At each end of its stroke an air cylinder's piston meets a flat cap face, up to 60 times a minute each way, and this part takes the blow and then the standing force of 314 N at 10 bar. From the piston's end face (18.8 mm across), a groove with a 10.5 mm floor runs 1.1 mm out, followed by a 12 mm hub up to 1.9 mm, and the cap has to stop at 2.6 mm. The cap's face is a ring from 12.5 to 19.3 mm; air comes through its central hole and must reach the whole piston face at once when the stroke reverses. The bore is 20 mm, and two per cylinder make 40,000 a year.

The bumper has to stay on the piston, take the blow and still let air past. It is one NBR ring, compression moulded and parted at its flat back.

A 1.1 mm web with a 10.5 mm bore stretches over the hub and snaps into the groove, so no adhesive is needed. Four pads, from 13.5 to 18 mm across, rise to 2.6 mm and land on the cap before any metal does: the 12 mm hub ends 0.7 mm short of the cap's face, and would pass into its 12.5 mm hole.

Between them run four channels, 3 mm wide and 1.5 mm deep, which carry air outward while the pads still touch. The pads keep about 84 mm² of contact, so 314 N presses them with 3.7 MPa.

The model, in FreeCAD:

```python
"""Bumper. A web that sits in the piston's groove, and pads with channels that let the air reach the whole piston."""

import FreeCAD as App
import Part
from FreeCAD import Vector

STROKE = 10
BODY_L = 76  # between the two mounting faces
COLLAR_L = 15
SPIGOT_L = 8
SPIGOT_Z = -COLLAR_L - SPIGOT_L
BUMPER_BORE = 10.5
BUMPER_Z = 7.4
BUMPER_WEB = 1.1
PISTON_L = BODY_L + 2 * SPIGOT_Z - STROKE  # over both bumpers
BUMPER_D, PAD_BORE, PADS, CHANNEL_W = 18, 13.5, 4, 3

pad_h = PISTON_L / 2 - BUMPER_Z

body = Part.makeCylinder(BUMPER_D / 2, pad_h)
bore = Part.makeCylinder(BUMPER_BORE / 2, pad_h)
pad_bore = Part.makeCylinder(PAD_BORE / 2, pad_h, Vector(0, 0, BUMPER_WEB))
channel = Part.makeBox(
    BUMPER_D / 2, CHANNEL_W, pad_h, Vector(BUMPER_D / 4, -CHANNEL_W / 2, BUMPER_WEB)
)
channels = [
    channel.rotated(Vector(0, 0, 0), Vector(0, 0, 1), i * 360 / PADS) for i in range(PADS)
]

result = body.cut([bore, pad_bore] + channels).removeSplitter()
Part.show(result)
```
